- Holds the four output terminals of an alternator (three phases and neutral) apart from each other and from their steel box.
- Supported at both ends on M6 insulators 30 high, 200 apart.
- Each terminal is an M8 x 35 bolt put in from below. Above the board come a nut 8 high, two cable lugs of 2 each, and another nut of 8. Nuts are 17 across their flanges.
- 380 V, 95 A. Bare live parts need at least 5.5 through air and 6.3 along surfaces.
- Lugs may reach 100 °C. A fitter may lean on it with 200 N.
- Room: 256 long between the box's walls.
- 300 a year.

The board has to insulate, stay hard under tightened nuts and stand 100 °C. Thermoplastics creep under a nut at that heat, and the stud works loose. G10, glass cloth in epoxy, hardly creeps, and at this volume it is simply milled and drilled from plate, with no mould.

The terminals stand in a row at a pitch of 40. With 17 nuts that leaves 23 between live parts, far beyond 6.3, and leaves room for broad lugs. The end terminals are 40 from the fixing bolts.

Thickness is 12. With nuts and lugs the stack is 12 + 8 + 4 + 8 = 32, so a 35 bolt still shows 3 of thread. At 200 N in the middle of the 200 span, the board sees 9.5 MPa. Leaning on an inner terminal is worse, 80 from one fixing and 120 from the other, but even there the section beside the 9 mm hole sees only 11.4 MPa.

The outline is 44 x 226: 13 beyond each fixing, and 15 short of the walls. Corners are rounded to 4.

The model, in FreeCAD:

```python
"""Terminal board."""

import FreeCAD as App
import Part
from FreeCAD import Vector

CLEAR = {3: 3.4, 4: 4.5, 5: 5.5, 6: 6.6, 8: 9, 10: 11, 12: 13.5}  # ISO 273, medium
TERMINAL_BOARD_SIZE = (44, 226)
TERMINAL_BOARD_T = 12
TERMINAL_BOARD_R = 4
TERMINAL_STUDS, TERMINAL_FIXINGS = [(0, y) for y in (-60, -20, 20, 60)], ((0, -100), (0, 100))  # U, V, W, N


def discs(diameter, points):
    return [Part.makeCylinder(diameter / 2, TERMINAL_BOARD_T, Vector(*at, 0)) for at in points]


width, length = TERMINAL_BOARD_SIZE
board = Part.makeBox(width, length, TERMINAL_BOARD_T, Vector(-width / 2, -length / 2, 0))
corners = [e for e in board.Edges if e.BoundBox.ZLength > TERMINAL_BOARD_T / 2]
board = board.makeFillet(TERMINAL_BOARD_R, corners)

result = board.cut(discs(CLEAR[8], TERMINAL_STUDS) + discs(CLEAR[6], TERMINAL_FIXINGS))
Part.show(result)
```
